Each folding arm of a drone is released by pulling a small plunger with two fingers, and this is what the fingers hold. The plunger's stem ends in an M2.5 thread: a 2.95 mm shoulder, then 1.3 mm of relief, then 3 mm of thread. The stem comes out of a 7 mm sleeve, and the shoulder stands 1 mm beyond the sleeve's end. The sleeve itself stands 8 mm out of the hinge block. The spring's pull is 4 N at first and 8 N at the end of a 5.2 mm stroke. Hands are wet, and the spray liquid is corrosive. Keep it within 10 mm beyond the shoulder so that it does not catch on things. 1600 a year.

Eight newtons is an easy pull if the fingers have an edge to hook behind. The knob is therefore a head, 9.5 mm across and 5 mm long, on a 7 mm neck that continues the sleeve's line. The step is 1.25 mm all round. Neck, gap and sleeve together leave 11 mm between head and block for the fingertips. The head's edges are chamfered by 0.8 mm.

The whole knob is 7 mm long. Its M2.5 thread is 5 mm deep, and the stem's end reaches 4.3 mm in, so the knob tightens on the shoulder before the thread runs out.

Stainless 303 needs no coating to stand the liquid and cuts freely. The knob is turned, tapped and parted from bar in one chucking.

The part in CadQuery (millimetres):

```python
"""Latch knob."""

import cadquery as cq

EDGE = 0.3
SLEEVE_D = 7
STEM_THREAD_D = 2.5
STEM_PITCH = 0.45
KNOB_D, KNOB_HEAD, KNOB_LEN, KNOB_CHAMFER, KNOB_TAP, KNOB_DRILL = 9.5, 5, 7, 0.8, 5, 5.7


def turned(*outline):
    """A solid of revolution about z, from (radius, z) corners."""
    return cq.Workplane("XZ").polyline(outline).close().revolve(360, (0, 0, 0), (0, 1, 0))


def tapped(d, core, thread, depth):
    return turned((0, 0), (d / 2, 0), (d / 2, thread), (core / 2, thread), (core / 2, depth), (0, depth + 0.3 * core))


neck, head, c = SLEEVE_D / 2, KNOB_D / 2, KNOB_CHAMFER
knob = turned(
    (0, 0),
    (neck - EDGE, 0),
    (neck, EDGE),
    (neck, KNOB_LEN - KNOB_HEAD),
    (head - c, KNOB_LEN - KNOB_HEAD),
    (head, KNOB_LEN - KNOB_HEAD + c),
    (head, KNOB_LEN - c),
    (head - c, KNOB_LEN),
    (0, KNOB_LEN),
).cut(tapped(STEM_THREAD_D, STEM_THREAD_D - STEM_PITCH, KNOB_TAP, KNOB_DRILL))

result = knob
```
